- Lower shell for the nose of a crop-spraying drone; the same piece, turned round, closes the tail.
- Datum: aircraft's middle at the lower deck's underside, nose at −y, z up; mm.
- Meets the upper shell at z = 41. The outline there is 177 half wide at y = −120, 172.5 at −250, 120 at −311, with its tip at −320.
- Held to the deck by M4 screws from below at (±136, −266) and (±142, −152).
- Arm blocks, 52 wide and 50 high, cross the side walls near (±170, −228).
- Leg sockets at (±135, −225), the pump's hanger (36 wide, y = −139 to −169), a flow meter with two valves (152 wide, y = −168 to −229) and the camera's fork (36 wide, y = −234 to −256) hang through it; at the tail, a battery cage 211 wide does.
- A camera, 100 wide, pivots at (0, −281, −24) and tilts 23 degrees up; its top then reaches z = 4.8.
- Two aerials on M6 studs point down at (±147, −277).
- Sun, pesticide, hosing.
- 600 a year.

A shell with bosses, used twice on each aircraft, justifies an injection mould. I choose ASA for sun and weather, with a 2.5 mm wall. The mould parts at the rim, so the walls lean in 2 degrees from there, and the floor's edge is rounded 7 mm.

The floor's underside lies 7 mm under the deck, which leaves a gap of 4.5 mm above the floor. Short bosses bridge that gap at the four screws, so tightening them doesn't bend the floor. Most of the floor is left out: one opening, widening from 260 to 333 mm, clears the legs and all that hangs from the deck at the nose, and the battery cage at the tail. Notches open to the rim let the tray rise past the arm blocks. Under each notch, though, the opening leaves only a strip between the nose and the side's rear end. With the notches' floor 2 mm below the deck's underside, that strip would be about 4 by 2.5 mm, and could snap in handling. So the notches' floor lies 2 mm above the deck's underside: that makes the strip about 8 by 2.5 mm, and stays 1 mm under the blocks.

At the tip, a notch climbs to 8.6 mm above the deck's underside, to clear the camera when it looks fully up: at y = −308 the notch's roof is at z = 5.9 and the camera's top at 4.8. A notch that climbed to only 6 mm would have its roof at 3.6 there, and overlap the camera by 1.2 mm. The height chosen leaves 1 mm to the camera below the roof, and 1 mm to the deck's front edge above it. The nose also has a shallow recessed panel. The tail copy carries the notch and aerial holes without using them; that costs less than a second mould.

The part in build123d (millimetres):

```python
"""Tray. Here z is measured from the ground: the brief's z = 0, the lower deck's underside, is LOWER_Z = 432."""

import functools
import math
from build123d import *

ROTOR_XY = 614  # each rotor axis from the middle, along x and along y
ARM_Z = 460  # the arm tubes' axes over the ground
ARM_ANGLE = 41  # between an arm and the x axis
ARM_LENGTH = 507  # from the hinge's joint face to the rotor axis
HINGE_ROLL = 20  # the fold pins lean: front arms sink as they fold, rear arms rise
CORNERS = {"front right": (-1, -1), "front left": (1, -1), "rear right": (-1, 1), "rear left": (1, 1)}
ROLLS = (HINGE_ROLL, 180 - HINGE_ROLL, 180 + HINGE_ROLL, -HINGE_ROLL)
CLEAR = {3: 3.4, 4: 4.5, 5: 5.5, 6: 6.6}  # clearance holes, ISO 273 medium
FRAME_H = 50  # between the decks
DECK_T = 3
LOWER_Z = ARM_Z - FRAME_H / 2 - DECK_T  # underside of the lower deck
SHELL_WALL, SHELL_DRAFT = 2.5, 2
RIM_Z = 473
TRAY_Z = 425
SHELL_BACK, NOSE_Y = 140, 320  # from the middle to a shell's open end and to its tip
SHELL_PLAN = [(177, 120), (175.5, 190), (172.5, 250), (167, 279), (152, 299), (120, 311), (60, 318)]  # half width, distance from the middle
TRAY_EDGE, TRAY_PANEL, TRAY_NOTCH = 7, (96, 68, 467, 3), (64, 53, 443, 270)  # edge radius; recess: half widths, top, depth; camera notch: half widths, top, end
TRAY_BOSSES = [(x * side, y) for x, y in ((136, -266), (142, -152)) for side in (-1, 1)]
AERIAL_AT = (147, -277)
ROOT_W = 52
UP = (Align.CENTER, Align.CENTER, Align.MIN)
CUT = Mode.SUBTRACT


def sin(degrees):
    return math.sin(math.radians(degrees))


def cos(degrees):
    return math.cos(math.radians(degrees))


def tan(degrees):
    return math.tan(math.radians(degrees))


def outline(points, plane=Plane.XY):
    """A polygon on a plane; a third number rounds that corner."""
    area = sum(p[0] * q[1] - p[1] * q[0] for p, q in zip(points, [*points[1:], points[0]]))
    with BuildSketch(plane) as sketch:
        Polygon(*[p[:2] for p in (points if area > 0 else points[::-1])], align=None)
        for radius in sorted({p[2] for p in points if len(p) > 2}):
            fillet([sketch.vertices().sort_by_distance((*p[:2], 0))[0] for p in points if len(p) > 2 and p[2] == radius], radius)
    return sketch.sketch


def mirrored(half):
    """The points of a half outline and their images across the second axis."""
    return [*half, *[(-p[0], *p[1:]) for p in half[::-1]]]


HEADINGS = [math.degrees(math.atan2(y * sin(ARM_ANGLE), x * cos(ARM_ANGLE))) for x, y in CORNERS.values()]
MOTORS = [Pos(x * ROTOR_XY, y * ROTOR_XY, ARM_Z) * Rot(0, 0, heading) for (x, y), heading in zip(CORNERS.values(), HEADINGS)]
ARMS = [motor * Pos(-ARM_LENGTH, 0, 0) for motor in MOTORS]
SIDES = [1 if cos(roll) > 0 else -1 for roll in ROLLS]  # 1 where an arm block's wider gap lies on the arm's +y side


def shell_plan(z, inset, slope=0):
    """The outline that all four shells share, at a height; it is widest at the seam, and may rise toward the middle of the aircraft."""
    half = [(x, -y) for x, y in SHELL_PLAN]
    guide = Edge.make_spline([Vector(*p) for p in [*half, (0, -NOSE_Y), *mirrored(half)[len(half):]]])
    points = []
    for k in range(33):
        at = guide.position_at(k / 32)
        high = z + slope * (at.Y + NOSE_Y)
        at += guide.tangent_at(k / 32).cross(Vector(0, 0, inset + abs(high - RIM_Z) * tan(SHELL_DRAFT)))
        points.append(Vector(at.X, at.Y, z + slope * (at.Y + NOSE_Y)))
    return Face(Wire([Edge.make_spline(points, parameters=list(range(33))), Edge.make_line(points[-1], points[0])]))


def arm_notches(floor, mouth):
    """Room for both hinge blocks in a shell's wall, between two heights."""
    draft = abs(mouth - floor) * tan(SHELL_DRAFT + 1)
    with BuildPart() as notches:
        for arm, side in zip(ARMS[:2], SIDES):
            corners = [(-side * (ROOT_W / 2 + 1), floor), (side * (ROOT_W / 2 + 5), floor), (side * (ROOT_W / 2 + 5 + draft), mouth), (-side * (ROOT_W / 2 + 1 + draft), mouth)]
            extrude(outline([(y, z - ARM_Z) for y, z in corners], Plane(arm * Plane.YZ.offset(-82).location)), 45, both=True)
    return notches.part


def open_end(floor, rim):
    """All that lies behind the tray's open end, which leans in from the seam."""
    with BuildPart() as end:
        extrude(outline([*[(-SHELL_BACK - abs(z - RIM_Z) * tan(2 * SHELL_DRAFT) * side, z) for z, side in ((rim, -1), (floor, 1))], (0, floor), (0, rim)], Plane.YZ), 200, both=True)
    return end.part


@functools.cache
def tray_body(inset=0):
    """A tray as a solid, with the recessed panel and the camera's notch; with an inset, the room in it."""
    foot, head, top, depth = TRAY_PANEL
    wide, narrow, high, end = TRAY_NOTCH
    with BuildPart() as panel:
        extrude(outline(mirrored([(foot + 6 + inset, TRAY_Z - 10), (head + inset, top + inset, 6)]), Plane.XZ.offset(end)), 80)
        loft([shell_plan(TRAY_Z - 20, inset + depth), shell_plan(RIM_Z, inset + depth)], mode=CUT)
    with BuildPart() as body:
        loft([shell_plan(TRAY_Z + inset, inset), shell_plan(RIM_Z + inset, inset - 2 * inset * tan(SHELL_DRAFT))])
        fillet(body.faces().sort_by(Axis.Z)[0].edges().sort_by(SortBy.LENGTH)[-1], TRAY_EDGE - inset)
        add(panel.part, mode=CUT)
        loft([outline(mirrored([(wide + 8 + inset, z - 22), (narrow + inset, z + inset)]), Plane.XZ.offset(y)) for y, z in ((NOSE_Y + 3, high), (end - 9, TRAY_Z - 3))], mode=CUT)
    return body.part


@functools.cache
def make_tray():
    with BuildPart() as tray:
        add(tray_body())
        add(tray_body(SHELL_WALL), mode=CUT)
        add(open_end(TRAY_Z - 1, RIM_Z + 2), mode=CUT)
        add(arm_notches(LOWER_Z + 2, RIM_Z + 1), mode=CUT)  # 1 under the blocks, to keep the strip beside the opening high
        opening = [(130, -130), (130, -178, 6), (166.5, -222, 6), (166.5, -258, 6)]  # for legs, pump hanger and battery cage
        extrude(outline(mirrored(opening), Plane.XY.offset(TRAY_Z - 1)), 7, mode=CUT)
        with Locations(*[(x, y, TRAY_Z + 1) for x, y in TRAY_BOSSES]):
            Cone(4.8, 4.5, LOWER_Z - TRAY_Z - 1, align=UP)
        with Locations(*[(x, y, TRAY_Z) for x, y in TRAY_BOSSES]):
            Cylinder(CLEAR[4] / 2, 20, mode=CUT)
        with Locations(*[(side * AERIAL_AT[0], AERIAL_AT[1], TRAY_Z) for side in (-1, 1)]):
            Cylinder(CLEAR[6] / 2, 10, mode=CUT)
    return tray.part


result = make_tray()
```
